Background: a 385 kg transformer stands on two square-tube bearers in the base of a test cabinet. Four M10 bolts come down through its feet, two into each bearer. We need something inside each bearer for them to screw into.

- The bearer is 880 mm long, with a hollow 50 x 50 mm and walls of 5 mm.
- The bolts pass its upper wall through 11 mm holes on the centreline, 120 and 540 mm from the left end. They reach 11 mm below that wall.
- Once the frame is welded, both ends of the bearer are closed and no spanner can get in. The part must be fixed before that.
- Welding shifts the frame slightly, and the threads must still meet the feet.
- When the cabinet tilts by 10°, the transformer pulls sideways with 385 x 9.81 x sin 10° = 660 N, or about 165 N a bolt.
- Yearly need: 400.

Loose nuts could not be held inside a closed tube, so the bolts need a fixed thread. I use a flat bar of S235, 40 x 10 mm, that lies against the underside of the bearer's upper wall.

The bar is 864 mm long although its threads are only 420 mm apart. Its ends then lie 8 mm inside the bearer's ends, where a torch can still weld them. A short piece in the middle would be out of reach. The 40 mm width leaves 5 mm at each side of the hollow, so the bar slides in easily.

The 10 mm thickness gives an M10 bolt 10 / 1.5 = 6.7 turns. The bearer's own wall would give only three.

The bar is sawn and welded in plain. Its two holes are drilled and tapped from a template in the finished frame, so weld distortion does not move them away from the transformer's feet. It is coated with the frame.

The part in build123d (millimetres):

```python
"""Base nut bar. x = 0 is the middle of the bearer, whose left end lies at x = -440; z = 0 is the bar's top, against the bearer's upper wall."""

from collections import namedtuple
from build123d import *

def pair(apart, middle=0):
    return (middle - apart / 2, middle + apart / 2)


def row(count, pitch, middle=0):
    return [middle + (k - (count - 1) / 2) * pitch for k in range(count)]


WIDTH = 1000
BASE_Z = 105
TUBE = 60
SPAN = WIDTH - 2 * TUBE
DECK_Z = BASE_Z + TUBE
NUT_BAR_T = 10
BASE_BAR_W = 40
NUT_BAR_L = SPAN - 16
FLOOR_T = 3
FLOOR_Z = DECK_Z + FLOOR_T
Core = namedtuple("Core", "limbs limb stack window_w window_h gap coil_h flange wall bolt rod bolt_y")
TRANSFORMER = Core(3, 100, 160, 110, 320, 0, 290, 50, 6, 12, 10, 110)  # 75 kVA, 400 / 600 V, 48 / 72 turns, 1.41 T; 1.65 T at 440 V and 47 Hz
TRANSFORMER_AT = (-110, 295, FLOOR_Z)
HERE, MIDDLE = Location(), [(0, 0)]
STANDING, CUT = (Align.CENTER, Align.CENTER, Align.MIN), Mode.SUBTRACT


def span(size):
    return sorted(size) if isinstance(size, (tuple, list)) else pair(size)


def block(x, y, z, at=MIDDLE, on=HERE, mode=Mode.ADD):
    (x0, x1), (y0, y1), (z0, z1) = span(x), span(y), span(z)
    with Locations(*[on * Pos(u + x0, v + y0, z0) for u, v in at]):
        Box(x1 - x0, y1 - y0, z1 - z0, align=Align.MIN, mode=mode)


def boss(d, z, at=MIDDLE, on=HERE, mode=Mode.ADD):
    z0, z1 = span(z)
    with Locations(*[on * Pos(u, v, z0) for u, v in at]):
        Cylinder(d / 2, z1 - z0, align=STANDING, mode=mode)


def holes(d, z, at=MIDDLE, on=HERE):
    boss(d, z, at, on, CUT)


def base_bolts():
    return [(TRANSFORMER_AT[0] + x, 0) for x in foot_xs(TRANSFORMER)]


def limb_xs(c):
    return row(c.limbs, c.limb + c.window_w)


def foot_xs(c):
    return limb_xs(c)[0], limb_xs(c)[-1]


width = BASE_BAR_W
thread = TRANSFORMER.rod
bolts = base_bolts()

with BuildPart() as bar:
    block(NUT_BAR_L, width, (-NUT_BAR_T, 0))
    holes(thread, (-NUT_BAR_T, 0), bolts)

result = bar.part
```
